- A 4 x 9 x 4 ball bearing sits in a motor bracket and must not move along the shaft, because an encoder disc beside it runs with a 0.4 gap. This part holds the bearing down.
- Datum: the floor of the bracket's recess, 16 across, which surrounds the bearing seat.
- The bearing's outer ring, 9 across, stands 0.04 to 0.24 above that floor.
- Its inner ring and the hub that rests on it turn, and are 5.6 across.
- Two M1.6 threads lie opposite each other at 6.1 radius; the screw heads are 3.2 across.
- Thrust toward the part: 10 N from the shaft plus up to 11 N of bearing preload.
- Dry, about 80 °C, 20,000 a year.

21 N on two screws is about 10 N each, so a flat steel washer is enough. It is stamped from 0.8 DC01 sheet, tumbled and zinc plated. The holes are punched at the first station and the blank at the second.

The bore is 7.6. It overlaps the 9 mm outer ring by 0.7 all round and stays 1.0 clear of the turning hub. The outside is 15.7, which drops into the 16 recess and leaves 0.85 of metal outside the screw holes. These are 1.8 for M1.6 screws.

The plate stays flat, with no step to match the bearing's height. Since the ring always stands proud of the floor, by 0.04 at the least, the plate bears on the ring first and the screws clamp it at any height in the range. It has no front or back, so it can't be fitted the wrong way up.

CAD program (CadQuery, mm):

```python
"""Bearing retainer. z = 0 is its underside, which lies on the bearing's outer ring, 0.04 to 0.24 above the recess floor."""

import math
import cadquery as cq

M16_CLEAR = 1.8
SHOULDER_D = 7.6
RETAINER_D, RETAINER_T, RETAINER_SCREW_R, RETAINER_ANGLES = 15.7, 0.8, 6.1, (90, 270)


def polar(radius, angle):
    return radius * math.cos(math.radians(angle)), radius * math.sin(math.radians(angle))


RETAINER_SCREWS = [polar(RETAINER_SCREW_R, a) for a in RETAINER_ANGLES]


def ring(bore, outside, height):
    return cq.Workplane("XY").circle(outside / 2).circle(bore / 2).extrude(height)


retainer = (
    ring(SHOULDER_D, RETAINER_D, RETAINER_T)
    .cut(
        cq.Workplane("XY")
        .pushPoints(RETAINER_SCREWS)
        .circle(M16_CLEAR / 2)
        .extrude(RETAINER_T)
    )
)

result = retainer
```
